The underside of a survey drone's right wing is foam that dents easily and needs a smooth, tough cover over its whole surface. From the nose of the root section as datum, the wing runs 733.5 mm outboard to a winglet; its chord falls from 357 to 169 mm while the leading edge sweeps back 393 mm, the underside bulges by up to 3.9% of the chord, and a propeller notch cuts the rear edge from 340 mm aft at the root to 355 mm aft at 153.5 mm outboard, with a 12 mm corner radius, where the cover must wrap round a closing strip. It meets an upper cover along the nose, under a 0.1 mm glass tape laid in epoxy over both, stretches by about 0.04% at the wing's worst load, lies on wet grass after landing, must let water out of a bay at 226.5 mm outboard and 214 mm aft, and 60 are needed a year.

Since foam backs the cover nearly everywhere, it can be very thin: the job is a surface that doesn't dent or soak. I form 0.3 mm polycarbonate film over a tool of the wing's shape, which draws it down to about 0.25 mm, then trim it, glue it on all over and paint it. At 0.04% stretch and a modulus of 2,300 MPa the film sees about 1 MPa.

In the propeller notch the film turns up round the closing strip, so no separate edge has to be glued there. That wall leans by 4°, which lets the formed film leave its tool.

The edge stops 0.15 mm short of the chord plane, so the two covers don't press on each other along the nose before the foam is seated. The glass tape closes the 0.3 mm gap that this leaves between them. It also ends 0.15 mm short of the winglet.

A single 3.2 mm hole drains the bay.

The model, in build123d:

```python
"""Right lower skin, in the aircraft's frame: x = 0 is the aircraft's centreline and this wing runs toward -x, y points aft, and z up from the chord plane.
The nose of the root section, the brief's datum, lies at (-63.5, -2, 0)."""

import functools
import math
from build123d import *

UPPER, LOWER = 1, -1
FAR = 1000
ROOT_X, TIP_X = 63.5, 797
NOSE_ROOT, NOSE_TIP = -2, 391  # leading edge
REAR_ROOT, REAR_TIP = 355, 560  # rear edge of the fixed wing
NOTCH_X, NOTCH_ROOT_Y, NOTCH_Y, NOTCH_R = 217, 338, 353, 12  # propeller notch
SECTION_AT = (0, 0.6, 1.5, 3, 6, 12, 20, 31, 42, 55, 70, 85, 100)  # per cent of the fixed chord; the elevon's wedge gives the reflex
SECTION = {UPPER: (0, 1.15, 1.85, 2.7, 4, 5.7, 7, 7.75, 7.7, 6.9, 5.3, 3.4, 1.5), LOWER: (0, -0.75, -1.17, -1.65, -2.35, -3.2, -3.7, -3.9, -3.75, -3.35, -2.7, -1.95, -1.2)}
SKIN = 0.25
SKIN_SEAM = 0.15  # each skin ends this far from the chord plane and from the winglet
GLUE_PLAY = 0.4
PLY = 3
WING_DRAIN = (290, 212)
SERVO_RIB_X = 260
NOTCH_DRAFT = 4
LUG_Y = 65
LUG_FOOT = 19
FITTING_SCREWS = [(70, 321), (83, 315), (89, 333)]
PITOT_X = 276
PITOT_SLEEVE_W = 7
PITOT_SLEEVE_Y = (120, 148)
POCKET_R = 1.6
SERVO_X = 275
SERVO_Y = 206
SERVO_L = 40.4
SERVO_AX = 10.1
SERVO_EARS = 54.5
SERVO_MID = SERVO_L / 2 - SERVO_AX


def lead_y(x):
    return NOSE_ROOT + (NOSE_TIP - NOSE_ROOT) * (x - ROOT_X) / (TIP_X - ROOT_X)


def rear_y(x):
    return REAR_ROOT + (REAR_TIP - REAR_ROOT) * (x - ROOT_X) / (TIP_X - ROOT_X)


def chord(x):
    return rear_y(x) - lead_y(x)


@functools.cache
def profile(x, half, out=0.0, run_on=0.0):
    """The upper or lower line of the wing's section at x, from nose to rear edge, moved outward by out and continued aft by run_on per cent."""
    at, high = list(SECTION_AT), list(SECTION[half])
    slope = (high[-1] - high[-2]) / (at[-1] - at[-2])
    if run_on:
        at, high = at + [at[-1] + run_on], high + [high[-1] + slope * run_on]
    unit, steps = chord(x) / 100, [math.sqrt(a / 100) for a in at]
    points = [Vector(x, lead_y(x) + a * unit, h * unit) for a, h in zip(at, high)]
    ends = [Vector(0, 0, high[1] * unit / steps[1]), Vector(0, 1, slope) * 2 * chord(x) * steps[-1]]
    line = Edge.make_spline(points, ends, parameters=steps, scale=False)
    if out:
        ways = [Vector(line.geom_adaptor().DN(s, 1)).normalized() for s in steps]
        points = [p + Vector(0, -w.Z, w.Y) * out * half for p, w in zip(points, ways)]
        line = Edge.make_spline(points, ends, parameters=steps, scale=False)
    return line


def closed(*lines, through=()):
    """A wire from one line and corners, or from two lines that are joined end to end."""
    first = lines[0]
    if through:
        return Wire([first, *Wire.make_polygon([first @ 1, *through, first @ 0], close=False).edges()])
    return Wire([*lines, *(Edge.make_line(first @ k, lines[1] @ k) for k in (0, 1) if (first @ k - lines[1] @ k).length > 1e-6)])


def lofted(wires, ruled=False):
    solid = Solid.make_loft(wires, ruled)
    return solid if solid.volume > 0 else Solid(solid.wrapped.Reversed())


def wing_solid(x0, x1, out=0.0):
    return lofted([closed(profile(x, UPPER, out), profile(x, LOWER, out)) for x in (x0, x1)], True)


def slab(x=(-FAR, FAR), y=(-FAR, FAR), z=(-FAR, FAR)):
    (x0, x1), (y0, y1), (z0, z1) = sorted(x), sorted(y), sorted(z)
    return Solid.make_box(x1 - x0, y1 - y0, z1 - z0, Plane((x0, y0, z0)))


def notch_y(x):
    return NOTCH_ROOT_Y + (NOTCH_Y - NOTCH_ROOT_Y) * (x - ROOT_X) / (NOTCH_X - ROOT_X)


def notch(grown=0.0):
    """What the propeller notch takes from the left wing in plan."""
    with BuildSketch() as plan:
        Polygon((0, notch_y(0) - grown), (NOTCH_X + grown, notch_y(NOTCH_X + grown) - grown), (NOTCH_X + grown, 500), (0, 500), align=None)
        fillet(plan.vertices().group_by(Axis.X)[-1].sort_by(Axis.Y)[0], NOTCH_R + grown)
    return plan.sketch


def notch_room(half, grown=0.0):
    """The notch over or under the chord plane, with draft."""
    return lofted([notch(grown + z * math.tan(math.radians(NOTCH_DRAFT))).wire().moved(Pos(0, 0, half * z)) for z in (-30, 16)], True)


SLEEVE_END = SERVO_RIB_X + PLY
MOUNT_W = 2 * (SERVO_X - SLEEVE_END)
MOUNT_L = SERVO_EARS + 2.5
SKIN_HOLE = 3.2
MOUNT_OPENING = (MOUNT_W + GLUE_PLAY, MOUNT_L + GLUE_PLAY, POCKET_R)


def skin_openings(pitot=False):
    """Ways through an upper skin for the root lug, the servo mount and the pitot sleeve."""
    with BuildSketch() as openings:
        with Locations((ROOT_X, LUG_Y)):
            RectangleRounded(2 * PLY + 0.8, 2 * LUG_FOOT + 2, POCKET_R)
        with Locations((SERVO_X, SERVO_Y + SERVO_MID)):
            RectangleRounded(*MOUNT_OPENING)
        if pitot:
            with Locations((PITOT_X, sum(PITOT_SLEEVE_Y) / 2)):
                RectangleRounded(PITOT_SLEEVE_W + GLUE_PLAY, PITOT_SLEEVE_Y[1] - PITOT_SLEEVE_Y[0] + GLUE_PLAY, POCKET_R)
    return openings.sketch


@functools.cache
def wing_skin(half, pitot=False):
    """One skin of the left wing."""
    with BuildPart() as skin:
        add(lofted([closed(profile(x, half), profile(x, half, SKIN)) for x in (ROOT_X, TIP_X - SKIN_SEAM)], True))
        add(notch_room(half, SKIN) & wing_solid(ROOT_X, NOTCH_X + 10, SKIN / 2))
        add(notch_room(half), mode=Mode.SUBTRACT)
        add(slab(z=(half * SKIN_SEAM, -half * FAR)), mode=Mode.SUBTRACT)
        if half == UPPER:
            with BuildSketch():
                add(skin_openings(pitot))
                with Locations(*FITTING_SCREWS):
                    Circle(SKIN_HOLE / 2)
            extrude(amount=40, mode=Mode.SUBTRACT)
        else:
            with Locations(WING_DRAIN):  # drains the servo's bay
                Hole(SKIN_HOLE / 2, 20)
    return skin.part


left = wing_skin(LOWER)

with BuildPart() as right:
    mirror(left, about=Plane.YZ)

result = right.part
```
